- Passes a crank's torque through two bearings to a door's swinging frame.
- Stations in mm from its inner end: carrier block 0 to 15, clamp 15 to 29, bearings 32.1 to 38.1 and 68.1 to 74.1, crank 77.2 to 85.2. Spacers 3 thick lie between clamp, bearings and crank.
- All bores are 10 mm. The bearings must slide on by hand.
- Clamp: keyway 3 wide along its whole length, and opposite it an M4 set screw at 23.25.
- Crank: keyway 3 wide, 49 degrees round from the clamp's keyway, anticlockwise as seen from the inner end, for a key 8 long.
- Keys must not be able to creep out.
- Torque up to 13.6 N m if the door is blocked; 400 N across the shaft at station 83.8.
- 120 a year, in clean-room air, with no plating on the running surface.

A single diameter suits everything here: all the bores are 10 mm and the parts thread on one after another. I turn the shaft from 303 stainless, which needs no plating, and grind it to 10 g6 so that the bearings slide on. It is 88.2 long, 3 mm more than the crank's outer face.

At the outer bearing the crank's 400 N bends it with 400 x 12.7 = 5.1 N m, or 52 MPa. Blocked torque adds about 80 MPa of shear at a keyseat. Together they stay well below what 303 yields at.

Both keyseats are milled 1.8 deep and closed at the ends, so a key laid in them can't creep along. The one for the crank stops 1.5 mm short of the shaft's end. They stand 49 degrees apart, which fixes the crank's angle to the door with no setting. A flat 8 long and 0.8 deep takes the set screw, so its burr can't score the bores.

CAD program (FreeCAD, mm):

```python
"""Drive shaft."""

import FreeCAD as App
import Part
from FreeCAD import Vector

PLATE_L = 228.6
PLATE_END = PLATE_L / 2
BLOCK_T = 9.5
BLOCK_IN = PLATE_END - BLOCK_T      # inner face of the bearings' housing
BORE_D, SHAFT_D = 10, 9.99                                  # the shaft is 10 g6, drawn at mid-tolerance
RIM_T = 1.5
HOUSING_L = 39
THRUST_T = 3
END_PLAY = 0.2
CRANK_DOWN = 41
CRANK_X = BLOCK_IN + HOUSING_L + RIM_T + THRUST_T + END_PLAY / 2
CRANK_W = 8
KEY_W = 3
KEY_L = 8
KEYWAY_SHAFT = 1.8
CLAMP_OUT = BLOCK_IN - RIM_T - THRUST_T - END_PLAY / 2
HUB_W, CHEEK_T = 11.5, 2.5
CLAMP_IN, CLAMP_MID = CLAMP_OUT - HUB_W - CHEEK_T, CLAMP_OUT - HUB_W / 2
ARM_T = 10
ARM_IN = CLAMP_IN - ARM_T
BOSS_L = 5
STUB_IN, SHAFT_CHAMFER = ARM_IN - BOSS_L, 0.5
DRIVE_L = CRANK_X + CRANK_W + 3 - STUB_IN
FLAT_AT, FLAT_L, FLAT_Z = CLAMP_MID - STUB_IN, 8, 4.2       # flat for the set screw
HINGE_KEY_L = CLAMP_OUT - CLAMP_IN                          # the clamp is keyed below, opposite the flat
HINGE_KEY_AT = CLAMP_IN + HINGE_KEY_L / 2 - STUB_IN
KEYWAY_AT, KEYWAY_TURN = CRANK_X + CRANK_W / 2 - STUB_IN, 90 + CRANK_DOWN   # the keyway faces the crank pin


def stub_shaft(length):
    """A ground pin with a flat for the clamp's set screw."""
    shaft = Part.makeCylinder(SHAFT_D / 2, length, Vector(0, 0, 0), Vector(1, 0, 0))
    rims = [e for e in shaft.Edges if isinstance(e.Curve, Part.Circle)]
    shaft = shaft.makeChamfer(SHAFT_CHAMFER, rims)
    flat = Part.makeBox(FLAT_L, BORE_D, BORE_D, Vector(FLAT_AT - FLAT_L / 2, -BORE_D / 2, FLAT_Z))
    return shaft.cut(flat)


def slot(length, width, z, height):
    """A round-ended slot along x, length between the centres of its ends, from z up."""
    x, r = length / 2, width / 2
    wire = Part.Wire([
        Part.LineSegment(Vector(-x, -r, z), Vector(x, -r, z)).toShape(),
        Part.Arc(Vector(x, -r, z), Vector(x + r, 0, z), Vector(x, r, z)).toShape(),
        Part.LineSegment(Vector(x, r, z), Vector(-x, r, z)).toShape(),
        Part.Arc(Vector(-x, r, z), Vector(-x - r, 0, z), Vector(-x, -r, z)).toShape(),
    ])
    return Part.Face(wire).extrude(Vector(0, 0, height))


shaft = stub_shaft(DRIVE_L)
for at, turn, length in ((KEYWAY_AT, KEYWAY_TURN, KEY_L), (HINGE_KEY_AT, 180, HINGE_KEY_L)):
    keyway = slot(length, KEY_W, BORE_D / 2 - KEYWAY_SHAFT, KEY_W)
    keyway.Placement = App.Placement(Vector(at, 0, 0), App.Rotation(Vector(1, 0, 0), turn))
    shaft = shaft.cut(keyway)

result = shaft
Part.show(result)
```
